Inside the steel flange of a vacuum sight glass, this part carries the glass and must stay gas-tight through fifty bakes at 400 C, while the steel grows 17 ppm/K and the glass 5.1. With z measured from the flange's outer face, one end enters a 101.6 H7 bore (z 14.5 to 17.8) and stops on a ledge at z = 17.8, which is open to 100.56, has a 0.2 corner radius and is laser welded to this part from the vacuum side; the other end holds a 5.08 mm disc of sealing glass, 111.6 across once fused, with faces at z = 2 and 7.08. The flange leaves room 107 across from z = 10 to 14.5 and 114.3 below that, air presses the glass towards the ledge with 900 N, the view must stay 90 mm clear, and we need 600 a year in lots of 50.

Steel and glass part by 11.9e-6 x 380 = 0.45% in a bake, so something thin must give. Kovar grows like the glass and bonds to it through its oxide, which leaves the whole mismatch at the flange end.

It is spun from 0.6 mm sheet, since one mandrel suits lots of 50. The shape never narrows from neck to cup, so it comes off the mandrel, and no bend is tighter than 1.2 mm, twice the sheet.

The neck is turned to 101.56, leaving a 0.5 mm wall and at least 0.02 mm a side in the bore. A 0.2 chamfer clears the ledge's corner. Two 30 degree steps and a 104.5 waist flex between flange and glass. The lower step is also a shoulder, so air presses the glass onto it. The 109.4 cup ends at z = 4, buried in the glass.

The neck still yields at each bake, so fifty bakes must be proved by test.

CAD program (CadQuery, mm):

```python
"""Sleeve."""

from math import hypot, radians, tan
import cadquery as cq

flange_t = 19.8
floor_z = flange_t - 1.2
bore_d = 101.6
lip_z = floor_z - 0.3  # top of the flange's lip, which melts into the weld
seat_z = lip_z - 0.5  # the ledge, underside of that lip: the sleeve butts on it, which sets the window's height
seat_r = 0.2
bore_z = 14.5  # where the bore leaves the sleeve's neck
glass_d = 111.6
glass_z = 2  # sunk under the air face
seal_z = glass_z + 2  # the sleeve's edge, buried in the glass
wrap_t = 0.5  # glass outside the cup
sleeve_t = 0.6
neck_t = 0.5  # the neck is turned to its fit before the glass goes on
fit_d = bore_d - 0.04  # slips into the bore, close enough to weld without filler
fit_z = bore_z - 0.1
fit_chamfer = seat_r  # clears the corner of the seat
neck_d = fit_d - 2 * neck_t
neck_z = 13.3
waist_d = 104.5
cup_d = glass_d - 2 * (wrap_t + sleeve_t)
cup_z = 6.2
step_slope = tan(radians(30))  # of both steps, from the face
bend_r = 3 * sleeve_t
sleeve_line = [  # the inside, from the weld to the glass
    (neck_d / 2, seat_z),
    (neck_d / 2, neck_z),
    (waist_d / 2, neck_z - (waist_d - neck_d) / 2 * step_slope),
    (waist_d / 2, cup_z + (cup_d - waist_d) / 2 * step_slope),
    (cup_d / 2, cup_z),
    (cup_d / 2, seal_z),
]
inner_bends = sleeve_line[1:-1]
bend_rise = sleeve_t * (hypot(1, step_slope) - step_slope)  # keeps the steps' wall at sleeve_t
outer_bends = [(r + sleeve_t, z + bend_rise) for r, z in inner_bends]

wall = cq.Sketch().polygon(
    [
        *sleeve_line,
        (cup_d / 2 + sleeve_t, seal_z),
        *reversed(outer_bends),
        (neck_d / 2 + sleeve_t, fit_z),
        (fit_d / 2, fit_z),
        (fit_d / 2, seat_z - fit_chamfer),
        (fit_d / 2 - fit_chamfer, seat_z),
        sleeve_line[0],
    ]
)

# the bends turn outward and back in turn, each about one centre for both faces
outer_radii = [bend_r - sleeve_t, bend_r + sleeve_t] * 2
bends = [(point, bend_r) for point in inner_bends] + list(zip(outer_bends, outer_radii))
for (r, z), radius in bends:
    corner = cq.selectors.NearestToPointSelector((r, z, 0))
    wall = wall.reset().vertices(corner).fillet(radius)
wall = wall.reset()

result = cq.Workplane("XZ").placeSketch(wall).revolve(360, (0, 0, 0), (0, 1, 0))
```
